The radiator and charge-air cooler of a generator set hang between two upright steel channels of 4 mm sheet, and each channel needs a foot that passes its load to a rubber bobbin, 50 mm in diameter with an M10 threaded socket on top; that makes two a set, 600 a year. Seen from the bobbin's axis, the channel's inner faces lie 66 mm to the front and to the rear and 46 mm outward, with inside corner radii of 4 mm, while its fourth side is open and its flanges end 66 mm inward. With the fan's shroud and guard, the filled pack weighs about 1,200 N, and dragging over rough ground may triple that, so allow 1,800 N a foot; a spanner reaches the bolt through a window whose lower edge is 20 mm above the channel's lower end.

The load comes down three thin walls and has to reach one bolt in the middle. A flat plate inside the channel joins the two: welded to all three walls, it also keeps the open section from spreading at its foot.

The plate is 132 mm from front to rear, to fill the channel, and its two outer corners are rounded to 4 mm to follow the bends. From the bolt it runs 46 mm outward to the channel's web and 50 mm inward, so the whole 50 mm bobbin bears on it.

It is 10 mm thick. As a beam across the channel, less the 11 mm hole, it sees 1,800 x 132 / 4 = 59,400 N mm on 85 x 10² / 6 = 1,417 mm³, or 42 MPa. In the channel's own 4 mm that would be 262 MPa, above the yield of S235. The top stays 10 mm below the spanner's window.

S235 welds to the steel channel, and a laser cuts outline and hole together.

The model, in FreeCAD:

```python
"""Cooler foot. Closes the foot of a channel, and stands on a bobbin."""

import FreeCAD as App
import Part
from FreeCAD import Vector

FRAME_T = 4
RADIATOR_DEPTH = 140
RADIATOR_W = 1000
CORE_SIZE = 800
RADIATOR_FOOT_Y = 450
RADIATOR_EAR = 10
CLEAR = {3: 3.4, 4: 4.5, 5: 6, 6: 7.5, 8: 9, 10: 11, 12: 13, 16: 18}

x, y, edge = RADIATOR_DEPTH / 2 - FRAME_T, RADIATOR_W / 2 - FRAME_T - RADIATOR_FOOT_Y, CORE_SIZE / 2 - RADIATOR_FOOT_Y
part = Part.makeBox(2 * x, y - edge, RADIATOR_EAR, Vector(-x, edge, 0))
corners = [e for e in part.Edges if abs(abs(e.CenterOfMass.x) - x) < 0.01 and abs(e.CenterOfMass.y - y) < 0.01]
part = part.makeFillet(FRAME_T, corners)
part = part.cut(Part.makeCylinder(CLEAR[10] / 2, RADIATOR_EAR))

result = part
Part.show(result)
```
